- Connects a servo motor to the rear end of a long tubular drive shaft in a robot's forearm.
- Motor side: a 15 mm shaft end, 22 mm long, with six flutes 1.4 mm deep. Its first 0.5 mm stays outside this part. The motor must pull off along the shaft without tools inside the arm.
- Shaft side: a steel tube, 25 mm outside, 2.5 mm wall.
- The finished shaft goes in through a 36 mm hole.
- Torque 8 N m rated and 20 N m peak, reversing, at up to 6,800 rpm, so it must run true.
- Dry and closed in; 10 to 55 °C.
- Each robot has three: 6,000 a year.

The motor has to slide off, so the joint is a splined bore that fits the motor's six flutes with 0.04 mm of play. At 20 N m each rib carries about 0.5 kN, or some 16 MPa over 21.5 mm of engagement.

The hub is 24 mm long. Its first 10 mm match the tube's 25 mm outside. The other 14 mm form a 19.8 mm spigot that guides it into the tube's 20 mm bore. With 0.2 mm of play the spigot does not centre the hub, which could sit 0.1 mm off. At 6,800 rpm that makes some 50 N of unbalance for each kilogram that runs off centre. So a jig must hold the splined bore in line with the tube's outside while the two are welded, and the run-out is checked afterwards. The step between them is where the two are welded. The weld ring carries only 20 N per mm of its length.

The bore runs right through so that a broach can be pulled through it, which is quick at 6,000 a year. The blank is turned from S355, which welds without cracking. A hardened gear steel would not suit the weld, and this pressure does not need one.

CAD program (FreeCAD, mm):

```python
"""Drive shaft hub."""

import math
import FreeCAD as App
import Part
from FreeCAD import Vector


def polar(radius, angle):
    return radius * math.cos(math.radians(angle)), radius * math.sin(math.radians(angle))


def ring(z, circle, count):
    """Points on a bolt circle at height z; they straddle the x axis."""
    return [Vector(*polar(circle / 2, 180 / count + 360 * k / count), z) for k in range(count)]


class Turned:
    """A turned piece from z = start: (diameter, up to z) outside and inside, with chamfered ends."""

    def __init__(self, start, outside, inside, chamfer=0.5):
        self.start = start
        self.outside = outside
        self.inside = inside
        self.chamfer = chamfer

    @property
    def end(self):
        return self.outside[-1][1]


FLUTES, FLUTE_R, FLUTE_DEPTH, SPLINE_PLAY = 6, 2.6, 1.4, 0.04
SMALL_SPLINE = 15
DRIVE_TUBE = (25, 2.5)
DRIVE_HUB = Turned(0, [(DRIVE_TUBE[0], 10), (DRIVE_TUBE[0] - 2 * DRIVE_TUBE[1] - 0.2, 24)], [(SMALL_SPLINE - 2 * FLUTE_DEPTH - 0.2, 24)])


def flank(start, steps, chamfer):
    """Points (radius, z) along stepped diameters, chamfered at both ends."""
    points, z = [], start
    for d, to in steps:
        points, z = [*points, (d / 2, z), (d / 2, to)], to
    (r0, z0), (r1, z1) = points[0], points[-1]
    return [(r0 - chamfer, z0), (r0, z0 + abs(chamfer)), *points[1:-1], (r1, z1 - abs(chamfer)), (r1 - chamfer, z1)]


def half_section(sizes):
    outside = flank(sizes.start, sizes.outside, sizes.chamfer)
    inside = flank(sizes.start, sizes.inside, -sizes.chamfer)
    points = [Vector(r, 0, z) for r, z in outside + inside[::-1]]
    return Part.Face(Part.makePolygon(points + points[:1]))


def flute_circle(d):
    return d + 2 * (FLUTE_R - FLUTE_DEPTH)


def flutes(d, start, end, play=0):
    return [Part.makeCylinder(FLUTE_R - play / 2, end - start, p) for p in ring(start, flute_circle(d), FLUTES)]


def spline_bore(d, start, end, play=SPLINE_PLAY):
    bore = Part.makeCylinder((d + play) / 2, end - start, Vector(0, 0, start))
    return bore.cut(flutes(d, start, end, play))


hub = half_section(DRIVE_HUB).revolve(Vector(0, 0, 0), Vector(0, 0, 1), 360)
hub = hub.cut(spline_bore(SMALL_SPLINE, DRIVE_HUB.start, DRIVE_HUB.end)).removeSplitter()

result = hub
Part.show(result)
```
